- Holds the cutter of a copy lathe on top of an upright plunger, so that it cuts the work from below.
- Datum: plunger axis and the shoulder on which the holder seats. Above it stands a spigot, 24.96 mm in diameter and 26 mm tall, with a 6 mm key on its front side.
- The work's axis runs 22 mm in front of the plunger axis. The cutting edge belongs beneath it, 62 mm above the shoulder.
- Cutter: round 16 mm shank with a flat on top, 88 mm overall, its edge 9 mm above the shank's axis.
- Work up to 130 mm in diameter turns above.
- Load: 250 N toward the rear, 150 N along the lathe.
- It comes off and must return to the same place.
- 300 a year.

The holder must stay below a large turning cylinder and still grip the shank. I lean the shank 5° down to the rear, which gives the edge its clearance angle and lowers everything behind it. The head starts 48 mm behind the edge. Its top is there 3 mm above the edge, while 130 mm work has already risen 21 mm.

About 40 mm of shank is gripped. The 250 N push almost along it, and two M8 screws on the flat hold it. The 150 N bend it sideways with at most 150 × 48 = 7.2 N m, which is 18 N/mm² in a 16 mm round and harmless. The roof over the bore is 8 mm thick, enough for their threads.

The base bores over the spigot. A split cotter in a 16 mm cross bore, 18 mm behind the axis, clamps it, and the keyway fixes the direction. Both forces together make 292 N, so the cut loads this joint with 292 × 62 = 18.1 N m. The 150 N also twist it about the plunger with 150 × 22 = 3.3 N m, which the clamp and the key take.

Mild steel is enough. At 300 a year a plasma-cut blank milled all over beats a casting, since three bores have to be reamed anyway. A width of 34 mm leaves 9 mm beside the shank.

The part in build123d (millimetres):

```python
"""Tool holder."""

from math import cos, radians, tan
from build123d import *

X, Y, Z = Vector(1, 0, 0), Vector(0, 1, 0), Vector(0, 0, 1)
ADD = Mode.ADD
CUT = Mode.SUBTRACT
QUILL_Y = 22
SPIGOT_D = 25
COTTER_D = 16
COTTER_OFFSET = 5.5
HOLDER_SPIGOT_L = 26
HOLDER_COTTER_Z = 15
HOLDER_W, HOLDER_FRONT, HOLDER_BROW, HOLDER_BACK, HOLDER_ROOF, HOLDER_R = 34, -19, 26, 68, 16, 4
CUTTER_Z = 53
CUTTER_D = 16
CUTTER_L = 88
CUTTER_SCREWS = (60, 80)
CUTTER_TILT = 5  # the clearance angle; it also keeps holder and screws under the work
CUTTER_SEAT = Pos(0, -QUILL_Y, CUTTER_Z) * Rot(90 - CUTTER_TILT, 0, 90)  # in the tool holder


def at(x=0, y=0, z=0, way=Z, across=None):
    """A place whose z points along way, and whose x along across."""
    across = across or (Y if abs(way.X) > 0.5 else X)
    return Plane(origin=(x, y, z), x_dir=across, z_dir=way).location


def way_of(place):
    return place.z_axis.direction


def both(size):
    return -size, size


def outline(points):
    """A sketch through corners (u, v), or (u, v, radius) where they are rounded."""
    with BuildSketch() as sketch:
        with BuildLine():
            Polyline(*[p[:2] for p in points], close=True)
        make_face()
        for u, v, radius in (p for p in points if len(p) == 3):
            fillet(sketch.vertices().sort_by_distance((u, v, 0))[0], radius)
    return sketch.sketch


def slab(axis, shape, start, end, mode=ADD):
    """Extrudes corners or a sketch along an axis: "X" takes (y, z), "Y" (x, z), "Z" (x, y)."""
    plane, way = {"X": (Plane.YZ, X), "Y": (Plane.XZ, Y), "Z": (Plane.XY, Z)}[axis]
    sketch = outline(shape) if isinstance(shape, list) else shape
    extrude(Pos(way * start) * (plane * sketch), end - start, dir=way, mode=mode)


def block(xs, ys, zs, mode=ADD):
    with Locations((sum(xs) / 2, sum(ys) / 2, sum(zs) / 2)):
        Box(abs(xs[1] - xs[0]), abs(ys[1] - ys[0]), abs(zs[1] - zs[0]), mode=mode)


def rods(d, places, way, length, mode=ADD):
    with Locations(*[at(*p, way) for p in places]):
        Cylinder(d / 2, length, align=(Align.CENTER, Align.CENTER, Align.MIN), mode=mode)


def holes(d, places, way, depth):
    rods(d, places, way, depth, CUT)


KEYS = {4: (4, 2.5, 1.8), 5: (5, 3, 2.3), 6: (6, 3.5, 2.8), 8: (7, 4, 3.3)}  # DIN 6885 by width: height, depth in shaft, in hub


def holder_outline():
    tilt = radians(CUTTER_TILT)
    roof = lambda y: (y, CUTTER_Z + HOLDER_ROOF / cos(tilt) - (y + QUILL_Y) * tan(tilt))
    return [(HOLDER_FRONT, 0), (33, 0), (HOLDER_BACK, 36), roof(HOLDER_BACK), roof(HOLDER_BROW), (19, 41, 9), (-4, HOLDER_SPIGOT_L, 9), (HOLDER_FRONT, HOLDER_SPIGOT_L)]


half = HOLDER_W / 2
with BuildPart() as part:
    slab("X", holder_outline(), *both(half))
    fillet(part.edges().filter_by(Axis.Z).group_by(Axis.Y)[0], HOLDER_R)
    holes(SPIGOT_D, [(0, 0, 0)], Z, 45)
    block(both(3.01), (-SPIGOT_D / 2 - KEYS[6][2], 0), (0, 30), CUT)
    holes(COTTER_D, [(-half, SPIGOT_D / 2 + COTTER_OFFSET, HOLDER_COTTER_Z)], X, HOLDER_W)
    holes(CUTTER_D, [CUTTER_SEAT.position], -way_of(CUTTER_SEAT), 2 * CUTTER_L)
    holes(8, [(CUTTER_SEAT * Pos(0, 0, -back)).position for back in CUTTER_SCREWS], CUTTER_SEAT.x_axis.direction, HOLDER_ROOF)

result = part.part
```
